- A 4.6 kg battery pack, 176 wide, 150 long and 118 mm high, with all edges rounded 4 mm, lies in the tail of a small robot. This part lies under it and lets one person draw it out to the rear.
- Datum: the middle of the pack's underside; y points to the rear.
- Below: a flat steel plate with M4 threads at x = ±102, y = 61.
- Two 20 mm square columns stand beside the pack, with inner faces at x = ±90, from y = 27 to 47. The pack passes between them.
- A hold-down strap, 24 mm wide, has feet over the same two threads and shares their screws.
- Behind the pack there is free room to y = 98.
- Load: a tug of 100 N by hand.
- Dry indoor use, 30 a year.

To pull a pack by a part that lies beneath it, something must hook its far end. I bend a lip up at each end of a 2 mm 5052 sheet. The front lip stands 0.3 mm from the pack and drags it along. The rear one stands 18 mm behind it, which leaves room for fingers.

The lips are 24 mm high and 128 mm wide. A 100 N tug at the very top gives 100 × 22 / (128 × 2² / 6) = 26 MPa at the bend, far below yield.

The floor is 176 mm wide, so it passes between the columns. Its two ears reach out to 220 mm, but only from y = 49 on, behind the columns, so they don't catch on the way out. The strap's screws hold them. The wide part of the floor ends before the bends begin, so the blank needs no relief cuts.

The part in FreeCAD (millimetres):

```python
"""Battery tray. The front lip draws the pack out, and the rear one is the grip. The strap's screws hold its two ears. z = 0 is the floor's underside, 2 mm below the pack's."""

import FreeCAD as App
import Part
from FreeCAD import Vector

CLEAR = {3: 3.4, 4: 4.5, 5: 5.5, 6: 6.6}
SHEET_T = 2
BASE_W = 220
BATTERY_W = 176
BATTERY_L = 150
BATTERY_Y = 155
STRAP_W = 24
STRAP_Y = 216
STRAP_SCREW_X = 102
LIP_W = 128
LIP_H = 24
GRIP_ROOM = 18
SIDES = (-1, 1)


def block(inset, radius):
    """The room between the lips' outer faces, drawn in by the inset, with its two bottom edges along x rounded."""
    box = Part.makeBox(LIP_W, rear - front - 2 * inset, LIP_H - inset, Vector(-LIP_W / 2, front + inset, inset))
    edges = [e for e in box.Edges if abs(e.CenterOfMass.x) < 0.01 and abs(e.CenterOfMass.z - inset) < 0.01]
    return box.makeFillet(radius, edges)


def plate(width, length, y, radius):
    """A flat piece of the sheet, centred on x = 0 and the given y, with rounded corners."""
    box = Part.makeBox(width, length, SHEET_T, Vector(-width / 2, y - length / 2, 0))
    edges = [e for e in box.Edges if abs(e.CenterOfMass.z - SHEET_T / 2) < 0.01]
    return box.makeFillet(radius, edges)


STRAP_SCREWS = [(i * STRAP_SCREW_X, STRAP_Y) for i in SIDES]
BATTERY_STOP = BATTERY_L / 2 + 0.3 + SHEET_T

front, rear = -BATTERY_STOP, BATTERY_L / 2 + GRIP_ROOM + SHEET_T
sheet = block(0, 2 * SHEET_T).cut(block(SHEET_T, SHEET_T))
sheet = sheet.multiFuse([
    plate(BATTERY_W, BATTERY_L - 10, 0, 3),
    plate(BASE_W, STRAP_W, STRAP_Y - BATTERY_Y, 3),
]).removeSplitter()
for x, y in STRAP_SCREWS:
    sheet = sheet.cut(Part.makeCylinder(CLEAR[4] / 2, SHEET_T, Vector(x, y - BATTERY_Y, 0)))

result = sheet
Part.show(result)
```
